Last hinged link of a welding arm, 400 a year. It swings ±120° about J5 and houses the tool drive, J6. Datum: wrist centre, J5 along y, J6 down z.

- Fork: faces at y ±56.5, clear to 120 from J5.
- J5 reducer, 60 body: 48 output pilot, face at y −34, six M4 on 17.5, two 5 mm pins on 34.
- Trunnion at y 55: 26 spigot, four M3 on 33.
- J6 reducer: 93 flange seated at z −74, 79 body 22 high, eight M3 on 86. A cover ring closes z −88, eight M4 on 102.
- Hollow 40 sleeve on the J6 axis up to z −34.5, seal 40 x 50 x 4.
- Upright 22 mm bearing cartridge at y 38.4, z −33 to −16, mitre gear above, 25.6 pinion below, meshing with a 54.4 ring gear, z −49 to −43.
- 4 mm setting pin at x 60, from below.
- J5 zero: a 3 mm drilled spot at y −55, z −52 lines up with one on the fork's tip.

Gears run in grease. J5 peaks at 34 N m; payload 6 kg.

The drives fix most of the inside, so the body is a ring round J6 with two cheeks up to J5. I sand cast it in A356-T6: it hangs at the end of the arm, and one core forms the stepped way through the ring. It is milled from below, above and both sides.

The sides finish at y ±55, which leaves 1.5 to the fork. The ring is 130 across, and its lower edge swings at √(88² + 65²) = 109 mm, inside the 120.

The gap between the cheeks opens into the hollow sleeve, for leads to the tool. It also gives access. The J5 output screws are driven through the 26 trunnion bore, onto a seat with 7 mm of metal under the heads. A cap then closes that bore toward the gap, and the mitre gears have their own greased room.

Grease enters above the mitre pair, passes down the upright shaft's bearings and leaves at the ring's top, through M10 x 1 plugs. The two 5 mm pin holes are reamed 0.02 under size, so those pins are pressed into the bare casting.

The model, in CadQuery:

```python
"""Wrist body."""

import math
import cadquery as cq

STOCK = 3  # machining stock on castings
LEAD = 0.5  # lead-in chamfer
REAMED_UNDER = 0.02
PITCH = {3: 0.5, 4: 0.7}
CLEAR = {4: 4.5}
POINT = math.tan(math.radians(20))  # 140 degree drill point
# x direction and normal of the plane that looks each way
WAYS = {
    "-Y": ((1, 0, 0), (0, -1, 0)),
    "+Y": ((-1, 0, 0), (0, 1, 0)),
    "-Z": ((1, 0, 0), (0, 0, -1)),
    "+Z": ((1, 0, 0), (0, 0, 1)),
}
PLUG_M = 10
PLUG_PITCH = 1
WRIST_ZERO_PIN_D = 4
ZERO_SPOT_D = 3
ZERO_SPOT_DEPTH = 1.5


def facing(way, level):
    """The plane at a level that looks the given way."""
    x_dir, normal = WAYS[way]
    return cq.Plane(tuple(level * abs(n) for n in normal), x_dir, normal)


def circle(pcd, count, start=0):
    """A bolt circle."""
    angles = [math.radians(start + 360 * k / count) for k in range(count)]
    return [(pcd / 2 * math.cos(a), pcd / 2 * math.sin(a)) for a in angles]


def sunk(way, level, places, side):
    """Round tools from half their profile, set into a face at each place."""
    tool = cq.Workplane("XZ").polyline(side).close().revolve(360, (0, 0), (0, 1)).val()
    return cq.Workplane(facing(way, level)).pushPoints(places).eachpoint(lambda loc: tool.moved(loc), True)


def drill(way, level, places, d, depth):
    r = d / 2
    return sunk(way, level, places, [(0, 0), (r, 0), (r, -depth), (0, -depth - r * POINT)])


def stepped(way, level, places, d, depth, drill_d, deep):
    """Holes finished to one depth and drilled deeper."""
    r, s = d / 2, drill_d / 2
    side = [(0, 0), (r, 0), (r, -depth), (s, -depth), (s, -deep), (0, -deep - s * POINT)]
    return sunk(way, level, places, side)


def ream(way, level, places, d, depth):
    return stepped(way, level, places, d, depth, round(d - 0.2, 1), depth + 1)


def tap(way, level, places, m, depth, pitch=None, deep=None):
    """Threads depth deep, drilled three pitches deeper."""
    pitch = pitch or PITCH[m]
    return stepped(way, level, places, m, depth, round(m - pitch + 0.01, 1), deep or depth + 3 * pitch)


# J5: strain wave reducer, flat unit 20 with input shaft
J5_BODY, J5_OUT, J5_OUT_D, J5_OUT_PCD, J5_OUT_COUNT = 60, 28, 48, 17.5, 6
# J6: strain wave reducer, large-bore unit 25
J6_FLANGE, J6_PCD, J6_COUNT, J6_BODY, J6_PILOT = 93, 86, 8, 79, 22
LINK_PIN_D, LINK_PIN_SUNK = 5, 6.5
J5_DOWEL_PCD = 34
J6_MODULE, J6_PINION_Z, J6_WHEEL_Z = 0.8, 30, 66
MITRE_BACK = 16
SLEEVE_SEAL = (40, 50, 4)

BEAM_FLOOR = 62
WRIST_HALF, CHEEK_IN, RING_D, RING_TOP, RING_BOTTOM = 55, 24, 130, -34, -88
J5_OUT_Y = -BEAM_FLOOR + J5_OUT
UPRIGHT_Y = J6_MODULE * (J6_PINION_Z + J6_WHEEL_Z) / 2
UPRIGHT_AT = (0, UPRIGHT_Y)
J6_SEAT_Z = -74
J6_ROOM_Z = -41
J6_UNIT_TOP = J6_SEAT_Z + J6_PILOT + 1
BEARING_SEAT_D = 22
SET_SCREW_AT = (0, -21.5)
TRUNNION_PILOT, TRUNNION_SCREWS = 26, circle(33, 4, 45)
CLAMP_RING_SCREWS, J6_ZERO_AT = circle(102, 8, 22.5), (60, 0)
CHEEK_TOP, J5_RIM_D = 36, 88  # the rim is faced wider than the cheek, so that no feather edge is left
J6_INLET_Z, J6_OUTLET_AT = CHEEK_TOP - 3, (-40, 0)  # grease goes in over the mitre pair, through the upright shaft's open bearings, and out of the ring

# The outside of the wrist casting
parting = RING_BOTTOM - STOCK
cheeks = (
    cq.Workplane("XZ")
    .polyline([(-53, RING_TOP - 12), (53, RING_TOP - 12), (40, -22), (36, CHEEK_TOP), (-36, CHEEK_TOP), (-40, -22)])
    .close()
    .extrude(70, both=True)
    .edges("|Y").edges(">>Z[1]").fillet(20)
    .edges("|Y and >Z").fillet(35)
)
gap = (
    cq.Workplane("YZ")
    .polyline([
        (-CHEEK_IN + 1.5, RING_TOP - 0.5),
        (CHEEK_IN - 1.5, RING_TOP - 0.5),
        (CHEEK_IN + 1, 50),
        (-CHEEK_IN - 1, 50),
    ])
    .close()
    .extrude(80, both=True)
    .edges("|X and <Z").fillet(5)
)
envelope = (
    cq.Workplane("XZ")
    .polyline([(0, parting), ((RING_D - 1) / 2, parting), ((RING_D - 7) / 2, 60), (0, 60)])
    .close()
    .revolve(360, (0, 0), (0, 1))
)
ring = (
    cq.Workplane("XZ")
    .polyline([(0, parting), ((RING_D + 1) / 2, parting), ((RING_D - 1) / 2, RING_TOP), (0, RING_TOP)])
    .close()
    .revolve(360, (0, 0), (0, 1))
    .edges(">Z").fillet(9)
)
wrist = cheeks.cut(gap).intersect(envelope).union(ring)

# underside, near side and far side
wrist = wrist.intersect(
    cq.Workplane("XY", origin=(0, 0, RING_BOTTOM)).box(150, 2 * WRIST_HALF, 150, centered=(True, True, False))
)

# J6 bores: flange, pilot, ring gear, seal of the flange's sleeve and way of that sleeve
seal_top = J6_ROOM_Z + SLEEVE_SEAL[2]
j6_bores = (
    cq.Workplane("XZ")
    .polyline([
        (0, RING_BOTTOM),
        ((J6_FLANGE + 1) / 2, RING_BOTTOM),
        ((J6_FLANGE + 1) / 2, J6_SEAT_Z),
        (J6_BODY / 2 + LEAD, J6_SEAT_Z),
        (J6_BODY / 2, J6_SEAT_Z + LEAD),
        (J6_BODY / 2, J6_UNIT_TOP),
        (29, J6_UNIT_TOP),
        (29, J6_ROOM_Z),
        (SLEEVE_SEAL[1] / 2 + LEAD, J6_ROOM_Z),
        (SLEEVE_SEAL[1] / 2, J6_ROOM_Z + LEAD),
        (SLEEVE_SEAL[1] / 2, seal_top),
        ((SLEEVE_SEAL[0] + 1) / 2, seal_top),
        ((SLEEVE_SEAL[0] + 1) / 2, seal_top + 4),
        (0, seal_top + 4),
    ])
    .close()
    .revolve(360, (0, 0), (0, 1))
)

# upright shaft: room for the J6 pinion, bearing seat and room for its mitre gear
upright_bores = (
    cq.Workplane("XZ")
    .polyline([
        (0, RING_BOTTOM),
        (13.5, RING_BOTTOM),
        (13.5, J6_ROOM_Z),
        (BEARING_SEAT_D / 2 + LEAD, J6_ROOM_Z),
        (BEARING_SEAT_D / 2, J6_ROOM_Z + LEAD),
        (BEARING_SEAT_D / 2, -MITRE_BACK),
        (9.25, -MITRE_BACK),
        (9.25, -MITRE_BACK + 12),
        (0, -MITRE_BACK + 12),
    ])
    .close()
    .revolve(360, (0, 0), (0, 1))
    .translate((0, UPRIGHT_Y, 0))
)

# J5 side: rim round the reducer, room for the reducer and output pilot
j5_bores = (
    cq.Workplane("XY")
    .polyline([
        (0, -WRIST_HALF - 0.5),
        (J5_RIM_D / 2, -WRIST_HALF - 0.5),
        (J5_RIM_D / 2, 4 - WRIST_HALF),
        (J5_BODY / 2 + 1, 4 - WRIST_HALF),
        (J5_BODY / 2 + 1, J5_OUT_Y - 3),
        (J5_OUT_D / 2 + LEAD, J5_OUT_Y - 3),
        (J5_OUT_D / 2, J5_OUT_Y - 3 + LEAD),
        (J5_OUT_D / 2, J5_OUT_Y),
        (0, J5_OUT_Y),
    ])
    .close()
    .revolve(360, (0, 0), (0, 1))
)

# trunnion pilot
trunnion_bore = (
    cq.Workplane("XY")
    .polyline([
        (0, WRIST_HALF),
        (TRUNNION_PILOT / 2 + LEAD, WRIST_HALF),
        (TRUNNION_PILOT / 2, WRIST_HALF - LEAD),
        (TRUNNION_PILOT / 2, WRIST_HALF - 35),
        (0, WRIST_HALF - 35),
    ])
    .close()
    .revolve(360, (0, 0), (0, 1))
)

# seat of the J5 output screws
screw_seat = cq.Workplane("XZ", origin=(0, J5_OUT_Y + 14, 0)).circle(12.5).extrude(7)

# seat of the J6 grease inlet
inlet_seat = cq.Workplane("XY", origin=(0, UPRIGHT_Y, J6_INLET_Z)).circle(8).extrude(5)

wrist = (
    wrist.cut(j6_bores)
    .cut(upright_bores)
    .cut(j5_bores)
    .cut(trunnion_bore)
    .cut(screw_seat)
    .cut(inlet_seat)
)

holes = [
    # J6 flange screws
    tap("-Z", J6_SEAT_Z, circle(J6_PCD, J6_COUNT, 180 / J6_COUNT), 3, 11),
    # clamp ring screws
    tap("-Z", RING_BOTTOM, CLAMP_RING_SCREWS, 4, 9),
    # J6 zero
    ream("-Z", RING_BOTTOM, [J6_ZERO_AT], WRIST_ZERO_PIN_D, 8),
    # J5 output screws
    drill("-Y", J5_OUT_Y, circle(J5_OUT_PCD, J5_OUT_COUNT, 90), CLEAR[4], 14),
    # J5 dowels
    ream("-Y", J5_OUT_Y, circle(J5_DOWEL_PCD, 2), LINK_PIN_D - REAMED_UNDER, LINK_PIN_SUNK),
    # J5 zero
    drill("-Y", -WRIST_HALF, [(0, -52)], ZERO_SPOT_D, ZERO_SPOT_DEPTH),
    # trunnion screws
    tap("+Y", WRIST_HALF, TRUNNION_SCREWS, 3, 10.5),
    # set screw of the bearing seat
    tap("+Y", WRIST_HALF, [SET_SCREW_AT], 4, 7.5),
    # J6 grease inlet
    tap("+Z", J6_INLET_Z, [UPRIGHT_AT], PLUG_M, 10, PLUG_PITCH, 22),
    # J6 grease outlet
    tap("+Z", RING_TOP, [J6_OUTLET_AT], PLUG_M, 10, PLUG_PITCH, 18),
]
for tools in holes:
    wrist = wrist.cut(tools)

result = wrist
```
